Design the tray that carries the electronics in the nose of a small unmanned aircraft.

- It hangs between two frames whose faces are 136 mm apart. They are screwed to it before they are bonded into the hull, so the tray sets their distance. Datum: x from the rear frame's face, y from the middle, z from the fuselage's axis. Each frame has M3 clearance holes at y ±14, z −48.
- Equipment stands at z −32: a circuit board on M3 posts at x 21 and 97, y ±36; a video radio that gives off 9 W, on M3 screws at x 37 and 65, y ±26; a motor driver at x 89 and 117, y ±26.
- Once the tray is in place, the equipment's screws are reached from above only.
- A keel bar 14 wide, top at z −49.3, reaches to x 21. A key must reach its screws at x 5 and 13 from above.
- The skin leaves about 46 to each side at z −32, and 22 at z −53; leads run along it.
- Load: about 0.25 kg at 24 g, 59 N.
- 120 a year.

The load is small: 59 N over four fixings is 15 N each. Heat and access decide more. A 1 mm sheet of 5052-H32 spreads the radio's 9 W and folds without cracking, so I cut the deck by laser and fold it.

Two ears at each end fold down 21 mm and lie flat against the frames. Each is 12 mm wide and starts 8 mm from the middle, so the rear pair straddles the keel bar with 1 mm to spare on each side. A notch between the rear ears, 16 mm wide and 18 long, lets the key through to the keel's screws.

The plate is 82 mm wide, which leaves room for the leads, and narrows toward the ears, where the skin closes in. Twelve holes of 4.25 mm, +0.08 and −0, take clinch nuts, eight in the plate and four in the ears, since nobody can hold a loose nut there. An M3 clinch nut's shank measures up to 4.22 mm, so a hole of 4.2 would be up to 0.02 too small to let it in. The board's posts are screwed from below before the deck goes in.

The model, in build123d:

```python
"""Equipment deck, in the aircraft's axes: the rear frame's face, the brief's x 0, lies at x -347; y and z are the brief's."""

import math
from build123d import *

NOSE_FRAME_X = -211
BAY_FRAME_X = -350
ANCHOR_FRAME_X = -625
HEAVY_FRAME_T = 3
KEEL_X = (ANCHOR_FRAME_X + HEAVY_FRAME_T, -326)
DECK_Z, DECK_WIDTH, DECK_T, DECK_EARS, DECK_DROP, DECK_SCREW = -32, 82, 1, (8, 20), 21, (14, -48)
GIMBAL_DRIVER_X, VIDEO_RADIO_X, POWER_BOARD_X = -244, -296, -288
UNIT_SCREWS = [(x, y) for x in (-14, 14) for y in (-26, 26)]
CLINCH_HOLE = 4.25  # +0.08, -0; an M3 clinch nut's shank measures up to 4.22
POWER_HOLES = [(x, y) for x in (-38, 38) for y in (-36, 36)]


def sin(angle):
    return math.sin(math.radians(angle))


def cos(angle):
    return math.cos(math.radians(angle))


def seat(at, way, toward=None):
    """A place at a point, with its z along way."""
    return Plane(at, x_dir=toward, z_dir=way).location


def peg(place, d, start, end):
    """A cylinder along the z of a place."""
    return place * Solid.make_cylinder(d / 2, end - start, Plane.XY.offset(start))


def trace(start, heading, steps, inset=0.0):
    """Flats and arcs (flat, radius, angle to the left), drawn inset to the left of the path."""
    at = Vector(*start) + Vector(-sin(heading), cos(heading)) * inset
    edges = []
    for flat, radius, angle in steps:
        if flat:
            edges.append(Edge.make_line(at, at + Vector(cos(heading), sin(heading)) * flat))
            at = edges[-1] @ 1
        if angle:
            arm = math.copysign(radius, angle) - inset
            centre = at + Vector(-sin(heading), cos(heading)) * arm
            half, full = (centre + Vector(sin(heading + turn), -cos(heading + turn)) * arm for turn in (angle / 2, angle))
            edges.append(Edge.make_three_point_arc(at, half, full))
            at, heading = full, heading + angle
    return edges


def skin_section(path, thickness, outside=0.0):
    """The section of a sheet whose outer face follows the path."""
    outer, inner = trace(*path, -outside), trace(*path, thickness)
    return Face(Wire([*outer, Edge.make_line(outer[-1] @ 1, inner[-1] @ 1), *inner, Edge.make_line(inner[0] @ 0, outer[0] @ 0)]))


def spanwise(face, y0, y1):
    """A section drawn out along the span."""
    return Solid.extrude(Plane.XZ.offset(-y0) * face, (0, y1 - y0, 0))


def deck_screws():
    return [(side * DECK_SCREW[0], DECK_SCREW[1]) for side in (1, -1)]


def channel(width, height, thickness, radius):
    """A U-section, open toward +y, with its outer bottom on the x axis."""
    straight = height - radius - thickness
    path = ((-width / 2, height), 270, [(straight, radius + thickness, 90), (width - 2 * (radius + thickness), radius + thickness, 90), (straight, 0, 0)])
    return skin_section(path, thickness)


DECK_X = (BAY_FRAME_X + HEAVY_FRAME_T, NOSE_FRAME_X)
DECK_SPACERS = [(POWER_BOARD_X + x, y) for x, y in POWER_HOLES]
DECK_NUTS = [(at + x, y) for at in (GIMBAL_DRIVER_X, VIDEO_RADIO_X) for x, y in UNIT_SCREWS]


def deck_plan(past=0.0):
    """The deck from above: each end narrows to two ears, and a key reaches the keel bar's screws between the rear ones."""
    (aft, fore), (inner, outer) = DECK_X, DECK_EARS
    half = [(KEEL_X[1] - 3, inner), (aft - past, inner), (aft - past, outer), (aft + 4, outer), (aft + 12, DECK_WIDTH / 2),
            (fore - 12, DECK_WIDTH / 2), (fore - 4, outer), (fore + past, outer), (fore + past, inner), (fore - 4, inner)]
    with BuildSketch() as sketch:
        Polygon(*[(x, -y) for x, y in half], *half[::-1], align=None)
        with Locations(*DECK_SPACERS):
            Circle(1.7, mode=Mode.SUBTRACT)
        with Locations(*DECK_NUTS):
            Circle(CLINCH_HOLE / 2, mode=Mode.SUBTRACT)
    return sketch.face()


aft, fore = DECK_X
with BuildPart() as deck:
    add(Pos((aft + fore) / 2, 0, DECK_Z) * Rot(180, 0, 0) * spanwise(channel(fore - aft, DECK_DROP, DECK_T, DECK_T), -50, 50))
    extrude(Pos(0, 0, -60) * deck_plan(1), amount=40, mode=Mode.INTERSECT)
    add([peg(seat((0, y, z), (1, 0, 0)), CLINCH_HOLE, aft - 1, fore + 1) for y, z in deck_screws()], mode=Mode.SUBTRACT)

result = deck.part
```
